Operators have to see from the side whether a valve is open. Design the marker on its spindle, 5,000 a year.

The datum is the top of an M5 lock nut on the spindle, with the valve open. The spindle's M5 end rises 9.9 mm above it, and the last 5 mm has two flats, 3.5 mm apart. When the valve shuts, all this moves down by 8 mm.

The marker moves in a clear cap. The cap's bore is 12.5 mm, narrowing to 12.1 mm at its closed roof, 21.4 mm above the datum. The opaque cover hides everything below 13.4 mm. Open should show clearly, and shut should show nothing.

It carries no load but must not shake loose. Air at up to 10 bar surrounds it, at up to 140 °C.

The length decides whether the marker works. At 19.5 mm it stands 6.1 mm above the cover's edge when the valve is open, with 1.9 mm left under the roof. Shut, its top is 1.9 mm below that edge and out of sight.

It is 11 mm across, as wide as the cap allows with about 0.75 mm of play all round, and slightly tapered for the mould. Dark glass-filled PPS stands out in the clear cap and keeps its thread in the heat. The M5 thread is moulded with an unscrewing core.

The thread is 11 mm deep, so the marker seats on the nut before the spindle's tip reaches the bottom. Below the flats 4.9 mm of full thread holds it, secured with thread lock. The upper end is hollowed down to a 2 mm web, which avoids a thick lump of plastic that would sink.

CAD program (CadQuery, mm):

```python
"""Indicator."""

import cadquery as cq

STEM_D = 5
INDICATOR_D, INDICATOR_H, INDICATOR_TAPPED = 11, 19.5, 11

r = INDICATOR_D / 2
floor = INDICATOR_TAPPED + 2

indicator = (
    cq.Workplane("XZ")
    .polyline([
        (STEM_D / 2, 0), (r, 0), (r - 0.3, INDICATOR_H), (r - 2, INDICATOR_H), (r - 2.3, floor),
        (0, floor), (0, INDICATOR_TAPPED), (STEM_D / 2, INDICATOR_TAPPED),
    ])
    .close()
    .revolve(360, (0, 0, 0), (0, 1, 0))
)

# Outer rim of the top, then the corner round the floor of the recess
indicator = indicator.faces(">Z").edges(cq.selectors.RadiusNthSelector(-1)).fillet(0.8)
indicator = (
    indicator.edges("%CIRCLE")
    .edges(cq.selectors.BoxSelector((-1, -1, floor - 0.1), (1, 1, floor + 0.1)))
    .fillet(1)
)

result = indicator
```
